A parallelogram arm has a pin at each end of its upper link, two per machine and 120 a year.

From the bracket's middle plane: the cheeks' outer faces are at 80 mm on both sides. Welded bosses run inward from the cheeks to 16 mm from the middle. Cheeks and bosses share one reamed 25 mm bore. Between the bosses sits a rod end's ball, 31 mm wide with a 25 mm bore.

The link pushes or pulls with up to 21 kN, and the direction reverses as the arm folds. The link swings through 75 degrees. A 5 mm keeper plate lies on one cheek's outer face. It is screwed to the cheek, and an M8 x 16 screw through it can hold the pin. The other end stays open for driving the pin out.

The load reverses, so play would soon hammer the bore. A pin of 24.96 mm, 0.04 under the nominal bore, would have 0.04 to 0.06 mm of play in a bore reamed to H7, too much for this load. So I grind the pin to 25 h6, 24.987 to 25.000 mm, over its full length, which leaves 0.034 mm at most and still slides in. The program draws it at 24.993 mm.

The bosses hold it 0.5 mm from the ball on each side. It bends with about 87 N m, which is 57 MPa, and shears at 21 MPa. Held only in the cheeks, the same pin would see over 400 MPa. I turn it from 42CrMo4, then harden, temper and grind it, because the ball may turn on it.

It is 160 mm long, flush with both cheeks. One end has an M8 thread, 15 mm deep, for the keeper's screw, which stops the pin from sliding out. The other end has a 1.5 mm chamfer that leads it through the two bosses and the ball.

The model, in CadQuery:

```python
"""Link pin."""

import cadquery as cq

CHEEK_Y = 80
PIN_D = 25
PIN_PLAY = 0.007  # draws the pin near the middle of 25 h6, 24.987 to 25.000
PITCH = {4: 0.7, 5: 0.8, 6: 1, 8: 1.25, 10: 1.5, 12: 1.75, 16: 2}


def core_depth(d, depth, pitch=None):
    """A blind thread is drilled three pitches deeper than it is tapped."""
    return depth + 3 * (pitch or PITCH[d])


def core_d(d, pitch=None):
    return round(d - (pitch or PITCH[d]) + 0.001, 1)


def drilled(d, depth):
    """The room of a blind hole below z = 0, with the drill's point."""
    return (
        cq.Workplane("XZ")
        .polyline([(0, 0), (0, -depth - 0.3 * d), (d / 2, -depth), (d / 2, 0)])
        .close()
        .revolve(360, (0, 0), (0, 1))
    )


def tapped(d, depth, pitch=None):
    """The room of a blind thread below z = 0."""
    thread = cq.Workplane("XY").circle(d / 2).extrude(-depth)
    return drilled(core_d(d, pitch), core_depth(d, depth, pitch)).union(thread)


pin = (
    cq.Workplane("XY", origin=(0, 0, -CHEEK_Y))
    .circle((PIN_D - PIN_PLAY) / 2)
    .extrude(2 * CHEEK_Y)
    .faces("<Z").edges().chamfer(1.5)
    .faces(">Z").edges().chamfer(0.5)
    .cut(tapped(8, 15).translate((0, 0, CHEEK_Y)))
)

result = pin
```
